Behind a gantry's truck hangs an open cable tray, a U of 3 mm steel sheet 770 mm long, with sides 190 mm high. One end is welded to a head plate that stands 5 mm out beyond each side; the other end is free. The tray carries two electrical boxes of 5 kg together and some spare cable, and people and hoses knock against its sides. The tall, thin sides need stiffening along their length, two pieces to a side, or 240 a year. Nothing may stick out that a hose could catch on.

The sides are deep enough to carry 5 kg of boxes and the cable as they are; what they lack is stiffness against a sideways knock. Flat bar welded along the outside cures that, but only if one bar lies near the rim, where a knock bends the side most. The tray's drawing sets the two bars 35 to 55 and 75 to 95 mm above its underside, which leaves the top 95 mm of each side as bare 3 mm sheet. The tray's designer is therefore asked to raise the upper bar by 90 mm, to 165 to 185 mm above the underside, so that its top edge is 5 mm below the rim. The bar itself is the same at either height. A 5 mm bar on the 3 mm wall makes a strip 8 mm thick, which resists bending (8 / 3)³ = 19 times as well as the sheet alone. Five millimetres also ends flush with the head plate, so a hose that lies across both bars slides past the plate's edge without catching. Over the other 150 mm of the side's height the plate still stands 5 mm out, and a hose could catch there. A fillet weld with 5 mm legs must fill that corner between side and plate, so that the step becomes a slope; the model doesn't have this weld yet. The bar is 20 mm wide, with room for a weld along both edges, and runs the full 770 mm from the head plate to the free end. S235 matches the tray for welding. Flat bar of this section is a stock size, so the part is only sawn to length and deburred, then painted with the tray. Left as sawn, the ends would be sharp, and one of them lies at the tray's free end, where hands and hoses pass, so the edges round both ends are broken by 0.5 mm before welding. With both ends alike, the bar fits either way round.

The model, in CadQuery:

```python
"""Tray rib."""

import cadquery as cq

TRAY_L = 770
TRAY_RIB = (5, 20)

width = TRAY_RIB[0]
length = TRAY_L
thickness = TRAY_RIB[1]
edge = 0.5

result = (
    cq.Workplane("XY")
    .box(width, length, thickness, centered=(True, True, False))
    .faces("|Y").edges().chamfer(edge)  # both sawn ends
)
```
